- Carries and turns the drive wheel of a heavy floor vehicle. Distances are from the middle of the wheel hub.
- Hub: bore 45 mm, from -50 to +50, with a keyway for a 14 x 9 x 90 key.
- Bearings: two 6208 (40 x 80 x 18), from 57 to 75 on each side.
- Gearbox: a hollow shaft of 40 mm bore, from +82 to +182.3, with a keyway for a 12 x 8 x 100 key.
- On the gearbox side, loose rings 7 mm wide fill the gaps between hub, bearing and hollow shaft. The whole stack must be clamped from that end.
- Torque 290 N m, 580 at peak; up to 11 kN upward and 4.6 kN forward on the wheel; 40 rpm.
- 80 a year.

Everything but the far bearing slides on from the gearbox end, so the axle steps down that way from one fixed collar. I turn it from C45, 256.8 mm long. The collar, 52 mm across and 7 mm wide, sits between hub and far bearing and takes the clamping force.

The hub seat is 44.98 mm and the bearing journals 40.01 mm. The gearbox end is 39.98 mm, so the bearing passes over it freely. Hub seat and shaft end each stop 0.5 mm short, so that rings and end washer clamp the hubs and not the axle. An M12 thread in the end pulls the stack together.

At peak torque the 40 mm end, counted as 35 mm under its 5 mm keyway, sees 69 N/mm² of shear. The keys bear 97 N/mm². The wheel's load bends the keyed hub seat to about 65 N/mm². The gearbox keyway runs out at the end, so its key slides in.

The model, in build123d:

```python
"""Axle."""

from build123d import *

SLIP = 0.02  # play of a keyed or screwed seat
LEAD_IN = 1  # chamfer on shafts, spigots and seats
LENGTH = 2800
WHEEL_W = 100
HUB_BORE = 45
BEARING_BORE = 40
BEARING_W = 18
JOURNAL = BEARING_BORE + 0.01
SPACER_D, SPACER_W = 52, 7
BEARING_X = WHEEL_W / 2 + SPACER_W
SHAFT_SHORT = 0.5  # a shaft ends so far inside the hub that its end washer clamps
HUB_KEY, GEARBOX_KEY = (14, 9, 90, 5.5), (12, 8, 100, 5)  # DIN 6885 A and B: width, height, length, depth in the shaft; 97 N/mm2 at peak torque
KEY_PLAY = 0.3
HOLLOW_L = GEARBOX_KEY[2] + KEY_PLAY
HOLLOW_X = BEARING_X + BEARING_W + SPACER_W
GEARBOX_KEY_X = HOLLOW_X + HOLLOW_L / 2
END_TAP = 28
CUT = Mode.SUBTRACT


def holes(diameter, points, plane=Plane.XY, depth=LENGTH):
    """Holes square to a plane, through all or to a depth. Tapped holes are drawn at the thread's major diameter."""
    with Locations(*[plane.location * Pos(*p) for p in points]):
        Hole(diameter / 2, depth)


def outline(points):
    with BuildSketch() as shape:
        with BuildLine():
            Polyline(*points, close=True)
        make_face()
    return shape.sketch


def lathe_section(profile):
    """Half section about z, from (diameter, z) corners."""
    return Plane.XZ * outline([(d / 2, z) for d, z in profile])


def stepped(*steps):
    """Corners of a turned outside or bore from (diameter, from z, to z) steps; a negative diameter is a bore. Corners that lead in are chamfered."""
    corners = []
    for k, (d, z0, z1) in enumerate(steps):
        lead = min(LEAD_IN, (z1 - z0) / 4)
        starts, ends = (j < 0 or j == len(steps) or steps[j][0] < d - 3 * lead for j in (k - 1, k + 1))
        corners += [(d - 2 * lead, z0), (d, z0 + lead)] if starts else [(d, z0)]
        corners += [(d, z1 - lead), (d - 2 * lead, z1)] if ends else [(d, z1)]
    return [(abs(d), z) for d, z in corners]


def turned(outside, bore=None):
    """Half section of a turned piece."""
    return lathe_section(outside + (bore or [(0, outside[0][1]), (0, outside[-1][1])])[::-1])


def make_key(shaft, key, z):
    """A round-ended key in its place on a shaft along z, toward +x."""
    with BuildPart() as bar:
        with BuildSketch(Plane.YZ.offset(shaft / 2 - key[3])):
            with Locations((0, z)):
                SlotOverall(key[2], key[0], rotation=90)
        extrude(amount=key[1])
    return bar.part


AXLE_END = HOLLOW_X + HOLLOW_L - SHAFT_SHORT
AXLE_OUTSIDE = stepped((JOURNAL, -BEARING_X - BEARING_W, -BEARING_X), (SPACER_D, -BEARING_X, -WHEEL_W / 2), (HUB_BORE - SLIP, -WHEEL_W / 2, WHEEL_W / 2 - SHAFT_SHORT),
                       (JOURNAL, WHEEL_W / 2 - SHAFT_SHORT, BEARING_X + BEARING_W), (BEARING_BORE - SLIP, BEARING_X + BEARING_W, AXLE_END))
AXLE_OUTSIDE[-3] = (BEARING_BORE - SLIP, BEARING_X + BEARING_W + 2 * LEAD_IN)  # a long lead onto the journal
GEARBOX_SLOT = (*GEARBOX_KEY[:2], HOLLOW_L + GEARBOX_KEY[0], GEARBOX_KEY[3])  # it runs out at the axle's end

with BuildPart() as axle:
    revolve(turned(AXLE_OUTSIDE), Axis.Z)
    add(make_key(HUB_BORE, HUB_KEY, 0), mode=CUT)
    add(make_key(BEARING_BORE, GEARBOX_SLOT, GEARBOX_KEY_X), mode=CUT)
    holes(12, [(0, 0)], Plane.XY.offset(AXLE_END), END_TAP)

result = axle.part
```
